- Holds one end of a robot link's 40 mm foot pin above a sliding table, and alone fixes the pin endways; the bearing at the other end floats.
- Datum: pin axis and the robot's middle plane.
- Bearing: 6208-2RS, 40 × 80 × 18, sealed on both sides, from 114 to 132 mm out from the middle plane. It goes in from outside.
- Table: 22 mm steel, its top 86 mm below the pin, reaching 102 mm fore and aft.
- The link's fork turns inside 100 mm. A striker stands on the table from 158 mm outward. A cable clamp stands on it from 68 mm ahead of the pin, and reaches 118 mm out from the middle plane.
- Peak loads: 6 kN down, 7.5 kN fore and aft, 3 kN along the pin.
- 200 a year, in carton dust.

The foot sets the thickness. 3 kN along the pin, 86 mm up, is 258 N m there. Two M10 screws, drawn to 45 kN each, keep a 20 mm foot from gaping up to 90 × 20 / 6 = 300 N m under this load alone; a 15 mm foot would gape at 225. S235 is enough, cut from plate and bored.

The bearing's seat is 16 mm deep from the outside and 0.04 mm under size. A 4 mm lip with a 72 mm bore stops the ring on the inside. The ring stands 2 mm proud, so a bolted retainer can press on it; its four M5 threads lie midway between the seat and the 54 mm outer radius.

The outline runs from that radius straight down to a foot from 40 mm behind to 66 mm ahead of the pin.

The foot has two M10 threads, 22 mm deep, and two dowel holes. One dowel alone takes the fore-and-aft peak: 7,500 / 78.5 = 96 MPa.

The part in CadQuery (millimetres):

```python
"""Near cheek."""

import math
import cadquery as cq

DOWEL_D, DOWEL_L, DOWEL_PRESS = 10, 24, 0.03
TABLE_DROP = 86
CHEEK_Y = 110
CHEEK_T = 20
CHEEK_R = 54
CHEEK_FOOT = (-40, 66)
CHEEK_SPOTS, CHEEK_DOWELS, RETAINER_SCREW_R = (-10, 48), (-30, 28), 47
FORK_Y = 100
CHEEK_GAP = 14
PRESS = 0.04  # the outer rings' seats are P7
CHEEK_BEARING = (80, 18)  # 6208
CHEEK_BEARING_Y = FORK_Y + CHEEK_GAP

PITCH = {3: 0.5, 4: 0.7, 5: 0.8, 6: 1, 8: 1.25, 10: 1.5, 12: 1.75, 16: 2}
LEAD_IN, REAMER_ROOM = 0.8, 0.6


def polar(r, degrees):
    return r * math.cos(math.radians(degrees)), r * math.sin(math.radians(degrees))


def tangent_point(x, turn):
    """Where a taut band from a corner of the foot meets the round head; turn: -1 clockwise, 1 anticlockwise."""
    spread = math.acos(CHEEK_R / math.hypot(x, TABLE_DROP))
    return polar(CHEEK_R, math.degrees(math.atan2(-TABLE_DROP, x) + turn * spread))


def tapped(body, size, depth):
    """Blind threads at the points of a workplane, each with its tap drill's hole beyond."""
    pitch = PITCH[size]
    return body.cboreHole(size - pitch, size, depth, depth + 3 * pitch)


def reamed(size, depth):
    """The tool for a blind reamed hole, upwards from the origin."""
    end = depth + REAMER_ROOM
    tip = end + 0.3 * (size - 0.2)
    return (
        cq.Workplane("XZ")
        .polyline([(0, 0), (size / 2, 0), (size / 2, end), (0.1, tip), (0, tip)])
        .close()
        .revolve(360, (0, 0), (0, 1))
    )


CHEEK_SHOULDER = CHEEK_BEARING[0] - 8
MIDDLE = -(CHEEK_Y + CHEEK_T / 2)
FACE = cq.Workplane("XZ", origin=(0, -(CHEEK_Y + CHEEK_T), 0))
FOOT = cq.Workplane(cq.Plane(origin=(0, MIDDLE, -TABLE_DROP), xDir=(1, 0, 0), normal=(0, 0, -1)))

cheek = (
    cq.Workplane("XZ", origin=(0, -CHEEK_Y, 0))
    .moveTo(CHEEK_FOOT[1], -TABLE_DROP)
    .lineTo(CHEEK_FOOT[0], -TABLE_DROP)
    .lineTo(*tangent_point(CHEEK_FOOT[0], -1))
    .threePointArc((0, CHEEK_R), tangent_point(CHEEK_FOOT[1], 1))
    .close()
    .extrude(CHEEK_T)
)

# the bearing's seat, with a shoulder and a lead-in
cheek = (
    cheek.copyWorkplane(FACE)
    .cboreHole(CHEEK_SHOULDER, CHEEK_BEARING[0] - PRESS, CHEEK_Y + CHEEK_T - CHEEK_BEARING_Y)
    .faces("<Y")
    .edges("%CIRCLE")
    .filter(lambda e: e.radius() < CHEEK_R - 1)
    .chamfer(LEAD_IN)
)

# the retainer's screws
cheek = tapped(cheek.copyWorkplane(FACE).polarArray(RETAINER_SCREW_R, 45, 360, 4), 5, 12)

# the foot's screws and dowels
cheek = tapped(cheek.copyWorkplane(FOOT).pushPoints([(x, 0) for x in CHEEK_SPOTS]), 10, 22)
dowel_hole = reamed(DOWEL_D - DOWEL_PRESS, DOWEL_L / 2 + 2)
for x in CHEEK_DOWELS:
    cheek = cheek.cut(dowel_hole.translate((x, MIDDLE, -TABLE_DROP)))

result = cheek
```
